A filming quadcopter needs a light cover that keeps rain off its electronics from above and lifts off for service; 100 are made a year. Measured from the frame's centre at boom height, nose forward, it must clear a frame 160 mm wide that reaches 134 mm forward and 126 mm aft, narrows to about 130 mm at 76 mm fore and aft and to 55 mm at its ends, and rises 21 mm, wiring up to 51 mm high over the middle, and a satellite module 40 x 48 mm, centred 73 mm aft, that reaches 52 mm. Four 18 mm booms leave on the diagonals, and a 6 mm antenna stands 46 mm forward and rises to 92 mm. M3 screws in rubber grommets go into lugs at 86 mm to each side, 26 mm fore and aft and 4 mm up, and into one 145 mm forward and 20 mm up that faces 26.5° above the horizontal. The propellers sweep to within 159 mm of the centre on the diagonals. A camera mount rolls 30° each way under the nose, where its plate, 150 mm forward, swings up to about the boom axis within 35 mm of the middle, and to 11 mm above it 52 mm to the side.

A large thin shell at 100 a year suits vacuum forming: one raised tool, no closed mould. Polycarbonate sheet with a 1 mm wall bends in a knock rather than cracking. Clamped 30 mm outside the tool, the sheet stretches to about 1.7 times its area, so it starts 2 mm thick to leave about 1 mm on the steep walls.

Forming asks for walls that lean inward all the way up, so that the shell lifts off the tool. The skirt does this up to a shoulder, and a narrower crown rises from there to about 75 mm over the wiring, and still stands at about 59 mm over the module's aft edge. The shoulder also stiffens the thin sheet. At about 180 mm wide and 300 mm long, the hood stays well inside the propellers' sweep.

After forming, a router trims the rim 3 mm below the boom axis and cuts notches of 10 mm radius, 1 mm clear of the booms. Between the front booms the rim stops 10 mm above the axis, clear of the camera mount as it rolls; the plate's high corner passes beside the nose, which reaches less than 30 mm to each side there. Five 5 mm holes take the screw grommets, and an 8 mm hole in the crown takes a grommet that seals round the antenna.

The model, in FreeCAD:

```python
"""Hood."""

import math
import FreeCAD as App
import Part
from FreeCAD import Vector

MOTOR_RADIUS = 311  # motors on a 440 square
BOOM_ANGLES = (225, 315, 45, 135)
HOOD_ROWS = [(-153, 24, -17, 19, -8), (-151, 30, -3, 25, 10), (-147, 36, 5, 30, 23), (-136, 44, 12, 37, 36), (-113, 55, 18, 46, 51),
             (-78, 72, 24, 56, 64), (-42, 90, 29, 65, 72), (0, 90, 31, 70, 76),
             (42, 90, 30, 69, 75), (78, 75, 27, 62, 68), (108, 58, 22, 49, 55), (130, 44, 14, 37, 38), (143, 32, 2, 26, 17), (150, 22, -17, 17, -8)]  # tail
HOOD_WALL, HOOD_FOOT, HOOD_RIM, HOOD_NOTCH_R = 1, -30, -3, 10
HOOD_HOLE_D = 5
SIDE_SCREW, SIDE_SCREW_TURN = (88.45, 26, 4), 4.5  # on the hood's outer face
NOSE_SCREW, NOSE_SCREW_RISE = (0, -146.9, 21), 26.5
ANTENNA_Y = -46
ANTENNA_HOLE_D = 8
ANTENNA_TOP = 87
SIDES = (-1, 1)
Y = Vector(0, 1, 0)
Z = Vector(0, 0, 1)


def polar(radius, angle):
    return radius * math.cos(math.radians(angle)), radius * math.sin(math.radians(angle))


def corners(width, length):
    return [(a * width / 2, b * length / 2) for b in SIDES for a in SIDES]


NOSE_WAY = Vector(0, *polar(1, 180 - NOSE_SCREW_RISE))
SIDE_WAYS = [Vector(a * math.cos(math.radians(SIDE_SCREW_TURN)), b * math.sin(math.radians(SIDE_SCREW_TURN)), 0) for a, b in corners(2, 2)]
HOOD_SCREWS = [*zip([Vector(x, y, SIDE_SCREW[2]) for x, y in corners(2 * SIDE_SCREW[0], 2 * SIDE_SCREW[1])], SIDE_WAYS), (Vector(*NOSE_SCREW), NOSE_WAY)]


def faired(points, steps=2):
    """Points on the cubic B-spline that starts and ends with the given ones."""
    ends = [tuple(2 * a - b for a, b in zip(points[i], points[j])) for i, j in ((0, 1), (-1, -2))]
    p, out = [ends[0], *points, ends[1]], []
    for k in range(len(points) - 1):
        for t in (n / steps for n in range(steps)):
            weights = ((1 - t) ** 3, 3 * t ** 3 - 6 * t * t + 4, -3 * t ** 3 + 3 * t * t + 3 * t + 1, t ** 3)
            out.append(tuple(sum(w * v for w, v in zip(weights, column)) / 6 for column in zip(*p[k:k + 4])))
    return [*out, points[-1]]


def hood_profile(y, rim, shoulder, crown, top):
    """Across the hood at y: skirt, shoulder, valley and crown."""
    shelf, skirt = rim - crown, shoulder - HOOD_FOOT
    valley = shoulder + 0.35 * shelf
    rise = top - valley
    half = [(rim + 1, HOOD_FOOT), (rim - 0.8, shoulder - 0.45 * skirt), (rim - 2, shoulder - 0.12 * skirt), (rim - 2 - 0.06 * shelf, shoulder), (rim - 2 - 0.35 * shelf, valley - 0.2 * shelf),
            (crown + 0.12 * shelf, valley - 0.04 * shelf), (crown, valley + 0.01 * rise), (crown - 0.2, valley + 0.1 * rise), (crown - 1, valley + 0.5 * rise), (0.86 * crown, top - 0.11 * rise), (0.45 * crown, top - 0.01 * rise)]
    return [Vector(x, y, z) for x, z in faired([*half, (0, top), *((-x, z) for x, z in reversed(half))])]


def hood_body(inset=0.0):
    """The hood's outer form as a solid, or the form that lies so far inside it."""
    grid = [hood_profile(*row) for row in faired(HOOD_ROWS)]
    span = lambda line, k: line[min(k + 1, len(line) - 1)] - line[max(k - 1, 0)]
    sections = []
    for i, profile in enumerate(grid):
        normals = [span([other[j] for other in grid], i).cross(span(profile, j)).normalize() for j in range(len(profile))]
        back = Y * (-inset * normals[len(profile) // 2].y)  # the section stays plane
        points = [p + back - Vector(n.x, 0, n.z) * ((inset + n.dot(back)) / (1 - n.y ** 2)) for p, n in zip(profile, normals)]
        for k in (0, -1):
            points[k] = Vector(points[k].x, points[k].y, HOOD_FOOT)
        curve = Part.BSplineCurve()
        curve.interpolate(Points=points, Parameters=[float(k) for k in range(len(points))])
        sections.append(Part.Wire([curve.toShape(), Part.makeLine(points[-1], points[0])]))
    return Part.makeLoft(sections, True, False, False, 8)


far = 2 * MOTOR_RADIUS
hood = hood_body().common(Part.makeBox(far, far, far, Vector(-far / 2, -far / 2, HOOD_RIM)))
hood = hood.cut(hood_body(HOOD_WALL))

arch = Part.Arc(Vector(-far / 2, -HOOD_NOTCH_R, 0), Vector(-far / 2, 0, HOOD_NOTCH_R), Vector(-far / 2, HOOD_NOTCH_R, 0)).toShape()
legs = Part.makePolygon([Vector(-far / 2, y, z) for y, z in (
    (HOOD_NOTCH_R, 0), (HOOD_NOTCH_R, -2 * HOOD_NOTCH_R), (-HOOD_NOTCH_R, -2 * HOOD_NOTCH_R), (-HOOD_NOTCH_R, 0))])
notch = Part.Face(Part.Wire([arch, *legs.Edges])).extrude(Vector(far, 0, 0))
for angle in BOOM_ANGLES[:2]:  # each notch runs on to the opposite boom
    hood = hood.cut(notch.rotated(Vector(0, 0, 0), Z, angle))

# the rim stays up between the front booms
center = Vector(0, 0, HOOD_NOTCH_R)
front = Part.makePolygon([center, *(Vector(*polar(far, angle), HOOD_NOTCH_R) for angle in BOOM_ANGLES[:2]), center])
hood = hood.cut(Part.Face(front).extrude(Vector(0, 0, HOOD_FOOT)))

for point, way in HOOD_SCREWS:
    hood = hood.cut(Part.makeCylinder(HOOD_HOLE_D / 2, 8 * HOOD_WALL, point - way * (4 * HOOD_WALL), way))
hood = hood.cut(Part.makeCylinder(ANTENNA_HOLE_D / 2, ANTENNA_TOP, Vector(0, ANTENNA_Y, 0)))

result = hood.removeSplitter()
Part.show(result)
```
